Eight solenoid coils of a pneumatic valve terminal push their pins up into an electrical cover. Design the seal that keeps water jets (IP65) and oil mist away from all eight pairs. Measure x from the terminal's mid-length, y from the row of pins, z up from the coils' faces.

- Pins: 0.6 mm square, 2.54 mm apart. The pairs are centred every 14 mm from x -49.5 to 48.5 and stand 8.9 mm high.
- Coil faces: each 13.6 mm wide, centred 0.5 mm beyond its pins in +x, with 0.4 mm gaps between them. They start at y -3.8.
- Cover: a recess centred on x 0, y 0, with its floor at z 2.0, where it measures 112.5 x 8.5 mm. It has a 5.4 x 2.8 mm window at each pair. Metal stops fix the 2.0 mm.

It works at -5 to 50 °C. We need 20,000 a year.

The seal has to fill a fixed 2.0 mm gap over eight separate coil faces that may not lie quite level. Closed-cell foam 3 mm thick is squeezed by a third there. It gives into its own cells, where solid rubber would have to flow sideways.

One strip, 112 x 8 mm, serves all stations. It has about 0.25 mm of room on each side at the recess's floor.

Each window is 5.6 x 3 mm. That leaves 1.2 mm round a pair of pins, which together measure 3.14 x 0.6 mm, so they pass without dragging on the foam. The windows follow the pins, 0.5 mm off the coils' centres. Each pair still gets a closed ring of foam on its own coil face, at least 2.3 mm wide, so water in the gaps between coils does not reach the pins.

The shape is flat, so it is die-cut from sheet. Its life in oil mist is still to be tested.

The model, in build123d:

```python
"""Contact gasket, drawn unsqueezed. x is as in the brief, but the row of pins lies at y 45.4, and z 0 is the middle of the foam's thickness."""

from build123d import *

STATIONS, PITCH = 8, 14
STACK = STATIONS * PITCH
STATION_Y = [(n + 0.5) * PITCH - STACK / 2 for n in range(STATIONS)]
LEDGE = 41
PILOT = (47.5, -0.5)
COIL_Z = 4
SKIN = 1
CONTACT = 0.6
CONTACT_Z = COIL_Z - 0.8 - CONTACT
PILOT_Z = LEDGE + 0.5 + SKIN
CONTACT_GASKET = 3
SOCKET_Z = PILOT_Z + CONTACT_Z + CONTACT / 2
SOCKETS = [(y + PILOT[1], SOCKET_Z) for y in STATION_Y]
CONTACT_GASKET_W = 8
CONTACT_WINDOW = (5.6, 3)


def rectangles(spans, radius=1.5):
    with BuildSketch() as sketch:
        for x0, x1, y0, y1 in spans:
            with Locations(((x0 + x1) / 2, (y0 + y1) / 2)):
                RectangleRounded(x1 - x0, y1 - y0, min(radius, 0.45 * (x1 - x0), 0.45 * (y1 - y0)))
    return sketch.sketch


def windows(places, size, radius):
    with BuildSketch() as sketch, Locations(*places):
        RectangleRounded(*size, radius)
    return sketch.sketch


def grown(span, by):
    return span[0] - by, span[1] + by, span[2] - by, span[3] + by


def contact_gasket_outline(play=0):
    return rectangles([grown((-STACK / 2, STACK / 2, SOCKET_Z - CONTACT_GASKET_W / 2, SOCKET_Z + CONTACT_GASKET_W / 2), play)])


def contact_windows():
    return windows(SOCKETS, CONTACT_WINDOW, 1)


with BuildPart() as gasket:
    with BuildSketch():
        add(contact_gasket_outline())
        add(contact_windows(), mode=Mode.SUBTRACT)
    extrude(amount=CONTACT_GASKET / 2, both=True)

result = gasket.part
```
